Three AA cells, up to 14.5 × 50.5 mm, lie side by side along y in this open tray on a robot car. From the middle of its underside, x forward, two motor clamps have their tops 1 mm below, 14.6 mm wide, centred on x 2 and starting at y ±21.9; foam pads 13 × 11.4 mm fill the gap. The circuit board is 12.3 mm below. Four contacts 0.4 mm thick and 11 mm high, two of them 9 mm wide plus a tag and two 23.9 mm wide, go in from above, and each cell is sprung with about 7 N. A lid slides 3 mm along y, and its two 6 mm tongues enter the +y end at x ±7.45; its own −y end has two holes for lugs, 5.5 mm wide and 1.8 mm high, at x ±13 and from 12.8 mm up. A hand may press with 50 N or rock the box. Two 1.1 mm leads leave at the −y end, and polarity and the cells' nominal voltage must be marked (IEC 62115). 20,000 a year.

The tray has to hold cells and contacts, and its tape must not be peeled off. It is moulded in ABS with a 1.4 mm floor. The cell room is 55 mm long: 50.5 for the cell, 0.8 for two contacts and 3.7 for the spring. The +y end wall is 2.3 mm thick, as three cells push on it with about 21 N, and it has stepped windows that catch the lid's tongues.

Dovetail ribs grip the contacts' edges, and small stops hold them 0.8 mm above the floor, clear of the 0.7 mm corner radius. Four angled ribs underneath fit round the clamps with 0.3 mm play and take sideways knocks. Four posts end 0.3 mm above the board, so a rocking hand lands on them before the tape peels.

A 0.9 mm slot pinches the leads and keeps a pull off the solder. Cell outlines are sunk 0.2 mm into the floor, and plus, minus and "1.5 V" stand in them, level with the floor. The signs alone would leave out the nominal voltage; its letters are 3 mm high and take 8.4 of the 17 mm between the signs.

CAD program (CadQuery, mm):

```python
"""Battery tray."""

import math
import cadquery as cq

RIB_DRAFT = 0.6  # degrees, on walls and ribs
RIB_SLOPE = math.tan(math.radians(RIB_DRAFT))
SIDES = (1, -1)  # front, rear
TYRE_D = 44
AXLE_Z = TYRE_D / 2
MOTOR_H = 10
BOARD_TOP = AXLE_Z - MOTOR_H / 2
CLAMP_W, CLAMP_L, CLAMP_ROOF = 14.8, 15, 1.3
CLAMP_NIP = 0.2  # the feet stand this far off the board until the screws draw the roof on the can
CLAMP_Y = 32
CLAMP_END = 4.2
CLAMP_LEAN = 3.5
CLAMP_H = MOTOR_H - CLAMP_NIP + CLAMP_ROOF
CLAMP_TOP = BOARD_TOP + CLAMP_NIP + CLAMP_H
CASTER_PILOT = 1.6
BOX_X = -2
BOX_W, BOX_L, BOX_H = 48.4, 68.6, 18.5
BOX_WALL, BOX_EDGE_R, BOX_END_R, SEAM_Z = 1.4, 2.5, 1, 11
CORNER_R, ROOT_R = BOX_WALL / 2, BOX_WALL / 4  # inside the tray, between its walls and at the roots of its ribs
LAP_X = 22.7
LAP_Y = 17
LAP_L = 6
LAP_W = 0.8
LAP_H = 1
PAD_T = 1
CRADLE_T, CRADLE_H, CRADLE_TOE, CRADLE_PLAY = 1.2, 4, 2, 0.3  # ribs round the motor clamps place the box and take a knock off the tape
MARK_W, MARK_L, MARK_DEEP, SIGN_L, SIGN_W = 8, 30, 0.2, 5, 1  # cell outlines with plus, minus and voltage in the floor (IEC 62115)
BOX_Z = CLAMP_TOP + PAD_T
CELL_L = 50.3
CELL_NUB_H = 1.2
CELL_PITCH = 14.9
ROOM_Y0, ROOM_Y1, PARTITION_H = -23, 32, 12.5  # the cells' room
LID_EDGE = ROOM_Y1
LID_SCREW_Y = -27.8
LID_BOSS_Z = 15.6
TONGUE_W = 6
TONGUE_T = 1.1
TONGUE_BARB = 0.45
CATCH_T = 0.65
FEET_X, FEET_Y, FOOT_D, FOOT_GAP = (-17, 20), 45, 3, 0.3  # posts under the tray
LUG_X, LUG_W, LUG_Z, LUG_T = 13, 5, 13, 1.4
LEAD_HOLE, LEAD_HOLE_D, LEAD_SLOT_L, LEAD_SLOT_W = (-20.4, -29.5), 2.4, 4.2, 0.9  # the slot pinches both leads
CONTACT_T = 0.4
CONTACT_W = 9
CONTACT_H = 11
DOVETAIL_DEEP, STOP_W, STOP_IN, CONTACT_Z = 1.3, 1.2, 2.4, BOX_WALL + 0.8  # each contact stands on two stops, clear of the corner's radius


def row(count, pitch):
    """Evenly spaced places about zero."""
    return [(k - (count - 1) / 2) * pitch for k in range(count)]


def box_half(height):
    """The box's outside above (+) or below (-) the seam."""
    half = cq.Workplane("XY", origin=(0, 0, SEAM_Z)).rect(BOX_W, BOX_L).extrude(height, taper=RIB_DRAFT)
    if height > 0:
        half = half.edges("|Y and >Z").fillet(BOX_EDGE_R)
    else:
        half = half.edges("|Y and <Z").fillet(CORNER_R + BOX_WALL)
    return (
        half.edges()
        .filter(lambda e: abs(e.Center().y) > BOX_L / 2 - 1 and abs(e.Center().z - SEAM_Z) > 0.1)
        .fillet(BOX_END_R)
    )


def tray_room():
    width, length = BOX_W - 2 * BOX_WALL - 0.2, ROOM_Y1 + BOX_L / 2 - BOX_WALL - 0.1
    spread = 2 * BOX_H * RIB_SLOPE
    return (
        cq.Workplane("XY", origin=(0, ROOM_Y1 - length / 2, BOX_WALL + BOX_H))
        .rect(width + spread, length + spread)
        .extrude(-BOX_H, taper=RIB_DRAFT)
        .edges("not >Z")
        .fillet(CORNER_R)
    )


def tongue_windows():
    """The stepped windows in the tray's end wall that take the lid's tongues."""
    low, high = BOX_H - BOX_WALL - TONGUE_T - TONGUE_BARB - 0.25, BOX_H - BOX_WALL + 0.05
    step, out = LID_EDGE + 0.2 + CATCH_T, BOX_L / 2 + 1
    half = TONGUE_W / 2 + 0.25
    window = (
        cq.Workplane("YZ", origin=(-half, 0, 0))
        .polyline([(ROOM_Y1, low), (out, low), (out, high + TONGUE_BARB), (step, high + TONGUE_BARB), (step, high), (ROOM_Y1, high)])
        .close()
        .extrude(2 * half)
    )
    left, right = [window.translate((x, 0, 0)) for x in row(2, CELL_PITCH)]
    return left.union(right)


CONTACTS = {
    "bridge": [(-CELL_PITCH / 2, CELL_PITCH + CONTACT_W, ROOM_Y1, -1), (CELL_PITCH / 2, CELL_PITCH + CONTACT_W, ROOM_Y0, 1)],
    "end": [(-CELL_PITCH, CONTACT_W, ROOM_Y0, 1), (CELL_PITCH, CONTACT_W, ROOM_Y1, -1)],
}
CELL_FEET = [(-CELL_PITCH, ROOM_Y1, -1), (0, ROOM_Y0, 1), (CELL_PITCH, ROOM_Y1, -1)]  # the wall at each cell's minus end


VOLTAGE = [  # corners of "1", ".", "5" and "V", 3 mm high; drawn so, they need no font
    [(-3.6, -1.5), (-3, -1.5), (-3, 1.5), (-3.5, 1.5), (-4.2, 1), (-4.2, 0.4), (-3.6, 0.8)],
    [(-2.4, -1.5), (-1.8, -1.5), (-1.8, -0.9), (-2.4, -0.9)],
    [(-1.2, -1.5), (0.6, -1.5), (0.6, 0.3), (-0.6, 0.3), (-0.6, 0.9), (0.6, 0.9), (0.6, 1.5), (-1.2, 1.5), (-1.2, -0.3), (0, -0.3), (0, -0.9), (-1.2, -0.9)],
    [(2.7, -1.5), (3.3, -1.5), (4.2, 1.5), (3.55, 1.5), (3, -0.4), (2.45, 1.5), (1.8, 1.5)],
]


def cell_mark():
    """A cell's outline with its signs and voltage; plus is toward +y."""
    signs = MARK_L / 2 - SIGN_L
    mark = cq.Workplane("XY").rect(MARK_W, MARK_L).extrude(MARK_DEEP).edges("|Z").fillet(1)
    nub = cq.Workplane("XY").center(0, MARK_L / 2).rect(MARK_W / 2, 2 * CELL_NUB_H).extrude(MARK_DEEP)
    bars = cq.Workplane("XY").pushPoints([(0, signs), (0, -signs)]).rect(SIGN_L, SIGN_W).extrude(MARK_DEEP)
    upright = cq.Workplane("XY").center(0, signs).rect(SIGN_W, SIGN_L).extrude(MARK_DEEP)
    letters = cq.Workplane("XY")
    for letter in VOLTAGE:
        letters = letters.polyline(letter).close()
    letters = (
        letters.extrude(MARK_DEEP)
        .rotate((0, 0, 0), (0, 0, 1), 90)
        .translate((0, (SIGN_W - SIGN_L) / 4, 0))  # midway between the signs, along the cell
    )
    return mark.union(nub).cut(bars).cut(upright).cut(letters)


def cradle_ribs():
    """Four angles under the tray, round the inner corners of the motor clamps."""
    side, end = CLAMP_W / 2 - CLAMP_H * RIB_SLOPE + CRADLE_PLAY, CLAMP_Y + CLAMP_END - CLAMP_L + (CLAMP_H - CRADLE_H + PAD_T) * math.tan(math.radians(CLAMP_LEAN)) - CRADLE_PLAY
    out = BOX_L / 2 - BOX_END_R - 0.5

    def leg(x0, y0, x1, y1):
        return (
            cq.Workplane("XY")
            .center((x0 + x1) / 2, (y0 + y1) / 2)
            .rect(x1 - x0, y1 - y0)
            .extrude(-CRADLE_H, taper=RIB_DRAFT)
        )

    angle = leg(side, end - CRADLE_T, side + CRADLE_T, out).union(leg(side - CRADLE_TOE, end - CRADLE_T, side + CRADLE_T, end))
    angle = angle.edges("<Z").chamfer(0.3)
    pair = angle.union(angle.mirror("YZ", (0, 0, 0)))
    return pair.union(pair.mirror("XZ", (0, 0, 0)))


def tray_laps():
    """Four laps on pilasters, whose feet are rounded into the floor."""
    high = SEAM_Z + LAP_H - BOX_WALL
    spread = 2 * high * RIB_SLOPE
    half = LAP_X - LAP_W / 2 - high * RIB_SLOPE
    between = (
        cq.Workplane("XZ", origin=(0, BOX_L / 2, 0))
        .polyline([(-half, BOX_WALL), (half, BOX_WALL), (half + BOX_H * RIB_SLOPE, BOX_WALL + BOX_H), (-half - BOX_H * RIB_SLOPE, BOX_WALL + BOX_H)])
        .close()
        .extrude(BOX_L)
        .edges("|Y and <Z")
        .fillet(CORNER_R)
    )
    return (
        cq.Workplane("XY", origin=(0, 0, BOX_WALL))
        .pushPoints([(0, -LAP_Y), (0, LAP_Y)])
        .rect(2 * LAP_X + LAP_W + spread, LAP_L + spread)
        .extrude(high, taper=RIB_DRAFT)
        .cut(between)
    )


floor, inner_end = cq.Plane.XY((0, 0, BOX_WALL)), -BOX_L / 2 + BOX_WALL


def floor_edges(x0, y0, x1, y1):
    """Selects the edges on the floor whose centres lie in a rectangle."""
    return cq.selectors.BoxSelector((x0, y0, BOX_WALL - 0.1), (x1, y1, BOX_WALL + 0.1))


above = (
    cq.Workplane("YZ", origin=(-BOX_W, 0, 0))
    .polyline([(-BOX_L, BOX_WALL), (ROOM_Y1, BOX_WALL), (ROOM_Y1 + BOX_H * RIB_SLOPE, BOX_WALL + BOX_H), (-BOX_L, BOX_WALL + BOX_H)])
    .close()
    .extrude(2 * BOX_W)
)
tray = box_half(BOX_H - SEAM_Z).cut(above)  # above the seam only the end wall stays
tray = tray.union(box_half(-SEAM_Z)).cut(tray_room())

# partition; one lead passes its end, the other goes over it
partition_w = 2 * CELL_PITCH + CONTACT_W + 2.4
tray = tray.union(
    cq.Workplane(floor)
    .center(0, ROOM_Y0 - BOX_WALL / 2)
    .rect(partition_w, BOX_WALL)
    .extrude(PARTITION_H - BOX_WALL, taper=RIB_DRAFT)
)
tray = tray.edges(
    floor_edges(-partition_w / 2 - 0.1, ROOM_Y0 - BOX_WALL - 0.1, partition_w / 2 + 0.1, ROOM_Y0 + 0.1)
).fillet(CORNER_R)

dovetails = cq.Workplane(floor)
for x, width, y, way in CONTACTS["bridge"] + CONTACTS["end"]:
    for s in SIDES:  # dovetail ribs that grip the contact's edges
        edge = x + s * (width / 2 - CONTACT_H * RIB_SLOPE)
        corners = [(edge, y - way * 0.5), (edge, y + way * (CONTACT_T - 0.1)), (edge - s * 0.4, y + way * DOVETAIL_DEEP), (edge + s * 1.1, y + way * DOVETAIL_DEEP), (edge + s * 1.1, y - way * 0.5)]
        dovetails = dovetails.polyline(corners[:: -s * way]).close()
tray = tray.union(dovetails.extrude(CONTACT_H - 1, taper=RIB_DRAFT))

tray = tray.union(
    cq.Workplane(floor)
    .pushPoints([(x + s * (width / 2 - STOP_IN), y + way * CONTACT_T) for x, width, y, way in CONTACTS["bridge"] + CONTACTS["end"] for s in SIDES])
    .rect(STOP_W, 2 * (DOVETAIL_DEEP - CONTACT_T))  # stops under the contacts
    .extrude(CONTACT_Z - BOX_WALL, taper=RIB_DRAFT)
)

room_y = (ROOM_Y0 + ROOM_Y1) / 2
tray = tray.union(
    cq.Workplane(floor)
    .pushPoints([(x, room_y) for x in row(2, CELL_PITCH)])
    .rect(1.1, CELL_L - 4)  # between the cells
    .extrude(4.5, taper=RIB_DRAFT)
)
tray = tray.edges(
    floor_edges(-CELL_PITCH / 2 - 0.7, room_y - CELL_L / 2 + 1.8, CELL_PITCH / 2 + 0.7, room_y + CELL_L / 2 - 1.8)
).fillet(ROOT_R)

tray = tray.union(
    cq.Workplane(obj=cq.Solid.makeCone(2.15, 1.95, LID_BOSS_Z - BOX_WALL - 0.1, cq.Vector(0, LID_SCREW_Y, BOX_WALL)))
)
tray = tray.edges(floor_edges(-0.5, LID_SCREW_Y - 0.5, 0.5, LID_SCREW_Y + 0.5)).fillet(ROOT_R)

# feet of the lug posts, with braces behind the partition
foot_x, foot_y, brace_x = LUG_W / 2 + 0.3, inner_end + 1.8, 0.6
post = (
    cq.Workplane(floor)
    .moveTo(-foot_x, inner_end - 0.4)
    .lineTo(foot_x, inner_end - 0.4)
    .lineTo(foot_x, foot_y)
    .lineTo(brace_x + CORNER_R, foot_y)
    .tangentArcPoint((brace_x, foot_y + CORNER_R), relative=False)
    .lineTo(brace_x, ROOM_Y0 - 0.5)
    .lineTo(-brace_x, ROOM_Y0 - 0.5)
    .lineTo(-brace_x, foot_y + CORNER_R)
    .tangentArcPoint((-brace_x - CORNER_R, foot_y), relative=False)
    .lineTo(-foot_x, foot_y)
    .close()
    .extrude(SEAM_Z - BOX_WALL, taper=RIB_DRAFT)
)
for s in SIDES:
    tray = tray.union(post.translate((s * LUG_X, 0, 0)))
tray = tray.union(
    cq.Workplane(floor)
    .center(0, (LID_SCREW_Y + ROOM_Y0) / 2)
    .rect(1.2, 2.4)  # ties the screw boss
    .extrude(SEAM_Z - BOX_WALL, taper=RIB_DRAFT)
)


def is_post_root(e):
    """Whether a lug post or its brace meets the floor, the end wall or the partition here."""
    c = e.Center()
    if abs(abs(c.x) - LUG_X) > foot_x + 0.1 or not inner_end - 0.1 < c.y < ROOM_Y0 - 1:
        return False
    if not BOX_WALL - 0.1 < c.z < SEAM_Z - 1:
        return False
    return c.z < BOX_WALL + CORNER_R or c.y < inner_end + 0.3 or c.y > ROOM_Y0 - BOX_WALL - 0.2


tray = tray.edges().filter(is_post_root).fillet(ROOT_R)

tray = tray.union(
    cq.Workplane("XY", origin=(0, 0, SEAM_Z))
    .pushPoints([(s * LUG_X, inner_end + 0.95) for s in SIDES])
    .rect(LUG_W + 0.2, 1.4)
    .extrude(LUG_Z + LUG_T - SEAM_Z, taper=RIB_DRAFT)
)
tray = tray.union(
    cq.Workplane("XY", origin=(0, 0, LUG_Z))
    .pushPoints([(s * LUG_X, inner_end - 0.2) for s in SIDES])
    .rect(LUG_W, 2)
    .extrude(LUG_T)  # lugs that enter the lid's end
)

tray = tray.cut(cq.Workplane(obj=cq.Solid.makeCone(1.15, 1.05, 6.5, cq.Vector(0, LID_SCREW_Y, 0))))  # cores the boss
tray = tray.cut(
    cq.Workplane("XY", origin=(0, LID_SCREW_Y, LID_BOSS_Z)).circle(CASTER_PILOT / 2).extrude(-5)  # for an optional lid screw
)
tray = tray.cut(
    cq.Workplane("XY", origin=(*LEAD_HOLE, 0)).circle(LEAD_HOLE_D / 2).extrude(2 * BOX_WALL, both=True)
)
tray = tray.cut(
    cq.Workplane("XY", origin=(*LEAD_HOLE, 0)).box(LEAD_SLOT_L, LEAD_SLOT_W, 3 * BOX_WALL, centered=(False, True, True))
)

foot_h = BOX_Z - BOARD_TOP - FOOT_GAP
for x in FEET_X:
    for y in row(2, FEET_Y):
        # they meet the board before a hand can peel the tape
        tray = tray.union(cq.Workplane(obj=cq.Solid.makeCone(FOOT_D / 2 - 0.2, FOOT_D / 2, foot_h, cq.Vector(x, y, -foot_h))))
tray = tray.union(cradle_ribs().translate((-BOX_X, 0, 0)))
tray = tray.union(tray_laps())

for x, _, way in CELL_FEET:
    tray = tray.cut(
        cell_mark().rotate((0, 0, 0), (0, 0, 1), 90 - 90 * way).translate((x, room_y, BOX_WALL - MARK_DEEP))
    )
tray = tray.cut(tongue_windows())

result = tray
```
